A conveyor's middle lid lies higher than its end lids, and this part closes the step between them at each end of the middle bay. Downward from the middle lid's underside, the end lid's top is at 115 mm; to the sides are two posts with facing sides 210 mm apart, each with an upright groove 8.2 mm wide and 13 mm deep on the part's plane. It must lift out with the middle lid and leave the end lid free to slide off beneath it. At the inlet end, a 10 mm thick, 110 mm high rib that carries the inlet chute is also joined to the middle of its inner face; the rig works at 10 to 35 °C, and ten parts go into a year's machines.

Since this part leaves with the middle lid, it is made to hang from it: a plain rectangle of 5 mm polycarbonate, cemented to the lid along its top edge. Polycarbonate matches a clear lid and cements well to a rib of the same plastic.

The sheet is 232 mm wide, so it enters each groove by 11 mm and stops 2 mm short of the bottom. The grooves cover its edges and guide it as the lid goes down, and no screws are needed. Over 15 K it grows about 0.2 mm, which the grooves easily take.

Its height of 114 mm leaves 1 mm above the end lid, enough for that to slide out. Routing gives the outline in one pass, with 2 mm corners.

CAD program (CadQuery, mm):

```python
"""Riser. It hangs from the middle lid in the tall posts' slots, so that each lid comes off alone.

It lies flat here: y is the height above the floor, and the middle lid's underside is at y = 750."""

import cadquery as cq

PROFILE = 40
HALF = PROFILE / 2
SLOT_DEPTH = 13
SIDE_Y = 125
SHORT_TOP = 630
TALL_TOP = 750
INNER_Y = SIDE_Y - HALF
PANEL_T = 5
PANEL_R = 2
PANEL_PLAY = 0.5
SLOT_ENTRY = SLOT_DEPTH - 2
RISER_W = 2 * (INNER_Y + SLOT_ENTRY)
RISER_BOTTOM = SHORT_TOP + PANEL_T + 2 * PANEL_PLAY

result = (
    cq.Workplane("XY")
    .center(0, (RISER_BOTTOM + TALL_TOP) / 2)
    .rect(RISER_W, TALL_TOP - RISER_BOTTOM)
    .extrude(PANEL_T)
    .edges("|Z")
    .fillet(PANEL_R)
)
```
